Between a crossbar and the curved hip pad that slides along it, a gap opens that could catch fingers or drapes. A cover that travels with the pad closes it from above, below and outside. Datum: the inner end of the pad's slide, at the bar's rear edge and mid-height; u runs outward, v forward.

- The slide is 104 mm long and 80 high, with square edges, and reaches back to v = -11.5. Its outer end has two M4 threads at v = -6.5, z = 21 and z = -21.
- The bar is 90 mm high. It ends at v = 0 and must not be touched.
- The pad's back lies at v = -11.5 as far as u = 44, then curves rearward at R68 about (44.4, -79.5).
- Knocks only; wiped with disinfectant.
- 100 a year.

Three sides to close, and no load beyond knocks: one strip of 1.9 mm mild steel, laser-cut and folded twice into a channel, then painted.

The web lies flat on the slide's outer end, held by two M4 screws, one in each of the slide's threads. With one, only friction, about 1 N m, would keep the bracket from turning about the screw, so a knock of 30 N down on the upper flange's rear edge, 35 mm behind the screw, could swing the lower flange into the bar. With two, 42 mm apart, the 0.25 mm play in each hole lets the lower flange move only 0.5 mm toward the bar, which is 1 mm away. The slide has square edges and the bends have a 2 mm inner radius, so the channel is 84 mm high inside, 2 mm more than the slide above and below. Outside it is 87.8 mm, still within the bar's height.

The two flanges reach 78 mm inward. Their front edges stay 1 mm behind the bar. Their rear edges follow the pad's curve 0.4 mm away, so each narrows from about 41 mm at the web to 10 mm at its inner end. Cut in the flat, that curve costs nothing extra.

The web's free rear edge bows out by 4 mm toward the pad. At mid-height that leaves 0.4 mm to the pad, as at the flanges. The screws' 0.25 mm play in their holes lets the web slip rearward, which at the curve's slant takes 0.12 mm of that, and paint takes a little more. A bow of 4.5 mm would leave only 0.15 mm, and the two could touch.

CAD program (FreeCAD, mm):

```python
"""Right bracket."""

import FreeCAD as App
import Part
from FreeCAD import Vector
from math import cos, radians, sin, tan

X = Vector(1, 0, 0)
Z = Vector(0, 0, 1)


def slope(angle):
    return tan(radians(angle))


CLEARANCE = {3: 3.4, 4: 4.5, 5: 5.5, 6: 6.6, 8: 9, 12: 12.2, 19: 19.3}
BAR_Y = 74
SWEEP = 9
BAR_H = 90
BAR_END = 237
INNER_BLOCK, END_BLOCK = (54, 70), (217, BAR_END)  # from and to along the bar, counted from its middle
PAD_TRAVEL = 43
CARRIAGE_L = END_BLOCK[0] - INNER_BLOCK[1] - PAD_TRAVEL
CARRIAGE_H = 80
CARRIAGE_V = (-11.5, 29)
BRACKET_T, BRACKET_BEND_R, BRACKET_SCREW, BRACKET_DEPTH, BRACKET_LEG = 1.9, 2, (-6.5, 21), 41, 78
BRACKET_INSIDE, BRACKET_CROWN = CARRIAGE_H + 2 * BRACKET_BEND_R, 4  # its rear edge bows toward the pad
PAD_BACK = 211
PAD_BACK_R = 68

OPEN_CARRIAGE = App.Placement(Vector(0, BAR_Y, 0), App.Rotation(Z, -SWEEP)) * App.Placement(
    Vector(INNER_BLOCK[1] + PAD_TRAVEL, 0, 0), App.Rotation()
)


def back_y(x, inset=0):
    """The pad's back lies on the carriage."""
    return BAR_Y + (CARRIAGE_V[0] - inset) / cos(radians(SWEEP)) - x * slope(SWEEP)


def behind_pad(inset):
    """In plan, all that lies outside the pad's back, or outside a line inset deep in the pad."""
    x = PAD_BACK - inset
    r = PAD_BACK_R - inset
    center = Vector(x - r, back_y(x - r, inset + r), 0)
    start, middle, end = [
        center + Vector(r * cos(radians(a)), r * sin(radians(a)), 0)
        for a in (0, (90 - SWEEP) / 2, 90 - SWEEP)
    ]
    outline = Part.makePolygon([
        end,
        Vector(-40, back_y(-40, inset), 0),
        Vector(-40, 200, 0),
        Vector(400, 200, 0),
        Vector(400, -200, 0),
        Vector(x, -200, 0),
        start,
    ])
    arc = Part.Arc(start, middle, end).toShape()
    return Part.Face(Part.Wire(outline.Edges + [arc]))


def bracket_plan():
    """The bracket's top and bottom fill the gap between crossbar and pad; in the carriage's frame."""
    leg = Part.makeBox(
        BRACKET_LEG, BRACKET_DEPTH, 2 * BAR_H,
        Vector(CARRIAGE_L + BRACKET_T - BRACKET_LEG, -1 - BRACKET_DEPTH, -BAR_H),
    )
    gap = behind_pad(-0.4).extrude(Z * (2 * BAR_H))
    gap.translate(Vector(0, 0, -BAR_H))
    return leg.common(gap.transformed(OPEN_CARRIAGE.inverse().toMatrix()))


def bracket_crown():
    """On the web's inside, from its rear edge to the rear."""
    y = -1 - BRACKET_DEPTH
    ends = [Vector(CARRIAGE_L, y, k * CARRIAGE_H / 2) for k in (-1, 1)]
    arc = Part.Arc(ends[0], Vector(CARRIAGE_L, y - BRACKET_CROWN, 0), ends[1]).toShape()
    line = Part.LineSegment(ends[1], ends[0]).toShape()
    return Part.Face(Part.Wire([arc, line]))


def rounded_block(length, height, radius):
    """A block along the carriage, its two outer edges rounded."""
    block = Part.makeBox(length, 200, height, Vector(0, -100, -height / 2))
    edges = [e for e in block.Edges if e.BoundBox.XMin > length - 0.01 and e.BoundBox.YLength > 1]
    return block.makeFillet(radius, edges)


section = rounded_block(CARRIAGE_L + BRACKET_T, BRACKET_INSIDE + 2 * BRACKET_T, BRACKET_BEND_R + BRACKET_T)
room = rounded_block(CARRIAGE_L, BRACKET_INSIDE, BRACKET_BEND_R)
part = section.cut(room).common(bracket_plan())
part = part.fuse(bracket_crown().extrude(X * BRACKET_T)).removeSplitter()
for z in (-BRACKET_SCREW[1], BRACKET_SCREW[1]):
    part = part.cut(
        Part.makeCylinder(CLEARANCE[4] / 2, 3 * BRACKET_T, Vector(CARRIAGE_L - BRACKET_T, BRACKET_SCREW[0], z), X)
    )

result = part
Part.show(result)
```
